Each pivot of a small tube bender is one of these, fixed in an aluminium link and carrying a turning handle. Heights are from the link's underside.

- Link: a recess 9.5 mm across and 1.2 deep, a 4.8 hole, then a 7.00 seat from 3.8 to 10.5 whose floor is a 118-degree cone.
- Handle: a 7.12 bore from 11 up to 18.1 on one pivot and 18.4 on the other.
- Above it: three disc springs, 14 across with a 7.2 bore, held down at 20.3. They push up with 230 N at most. The room for the head is 20 across.

The handle pulls sideways with up to 510 N, at worst at the top of its bore. The joint must never clamp the handle, and it can't come apart in use. Damp toolboxes. Two per tool make 100,000 a year.

The shoulder does the work. At 7.02 mm it is 0.02 tight in the seat and turns freely in the bore. The worst bending is 510 N × 7.9 mm = 4.0 N m where it leaves the seat, or 119 MPa, modest for headed low-carbon steel.

Its 16.5 mm length runs from the seat's floor to the head, so the floor sets the spring height and riveting can't squeeze the handle. A short lead-in helps it into the seat.

The head is 13.2 across and 2.2 thick, wide enough to cover the springs' bore. The 4.5 mm tail only resists the springs: 230 N on 8.8 mm² is 26 MPa. Its end has a 3 mm hollow, so it rolls over with little force to 7 mm across and stays inside the recess.

At 100,000 a year I have it cold headed from C10C wire, which wastes little metal and leaves the tail soft enough to roll. Zinc plating protects it.

The part in OpenSCAD (millimetres):

```openscad
// Rivet. A shoulder rivet, the shoulder's end at z = 0. With tail: as headed, before its hollow end is rolled over.

$fn = 96;

BOSS_H = 13;
LINK_T = 6;
COLLAR_H = 4.5;
// reamed, and ends in the drill's point
SEAT_D = 7;
SEAT_H = 6.7;
SEAT_POINT = 118;
RECESS_H = 1.2;
SEAT_Z = LINK_T + COLLAR_H - SEAT_H;
SHOULDER_D = 7.02;
TAIL_D = 4.5;
HOLLOW_D = 3;
HOLLOW_H = 0.5;
CLINCH_D = 7;
CLINCH_H = 1;
HEAD_D = 13.2;
HEAD_H = 2.2;
HEAD_GAP = 1.3;
HEAD_Z = LINK_T + BOSS_H + HEAD_GAP;
SHOULDER_L = HEAD_Z - SEAT_Z;

function xy(c) = [c[0], c[1]];
function unit(v) = v / norm(v);

// The points of the arc that rounds corner c, between its neighbours a and b.
function fillet(a, c, b) =
    let (
        r = c[2],
        u = unit(xy(a) - xy(c)),
        v = unit(xy(b) - xy(c)),
        half = acos(u * v) / 2,
        centre = xy(c) + unit(u + v) * r / sin(half),
        from = xy(c) + u * r / tan(half) - centre,
        to = xy(c) + v * r / tan(half) - centre,
        start = atan2(from[1], from[0]),
        sweep = (atan2(to[1], to[0]) - start + 540) % 360 - 180,
        n = ceil($fn / 4)
    )
    [for (i = [0:n]) centre + r * [cos(start + sweep * i / n), sin(start + sweep * i / n)]];

// A face from corners [x, y, radius].
module outline(corners) {
    n = len(corners);
    polygon([
        for (i = [0:n - 1])
            each corners[i][2] > 0
                ? fillet(corners[(i + n - 1) % n], corners[i], corners[(i + 1) % n])
                : [xy(corners[i])]
    ]);
}

tail = 0;  // length of the unrolled tail, 0 for a clinched rivet

under = RECESS_H - SEAT_Z;
top = SHOULDER_L + HEAD_H;
end = tail > 0
    ? [[HOLLOW_D / 2, -tail, 0], [TAIL_D / 2, -tail, 0.3]]
    : [
        [HOLLOW_D / 2, under - CLINCH_H, 0.7],
        [CLINCH_D / 2, under - CLINCH_H, 0.6],
        [CLINCH_D / 2, under, 0],
        [TAIL_D / 2, under, 0]
    ];

function on_seat(d, r) = [d / 2, (d - SEAT_D) / 2 / tan(SEAT_POINT / 2), r];

step = [on_seat(TAIL_D, 0.3), on_seat(SHOULDER_D - 0.3, 0), [SHOULDER_D / 2, 0.5, 0]];  // with a lead-in

module rivet() {
    rotate_extrude()
        outline(concat(
            [[0, top, 0], [0, under + HOLLOW_H, 0], [HOLLOW_D / 2, under + HOLLOW_H, 0.5]],
            end,
            step,
            [[SHOULDER_D / 2, SHOULDER_L, 0.2], [HEAD_D / 2, SHOULDER_L, 0.3], [HEAD_D / 2, top, 1.2]]
        ));
}

rivet();
```
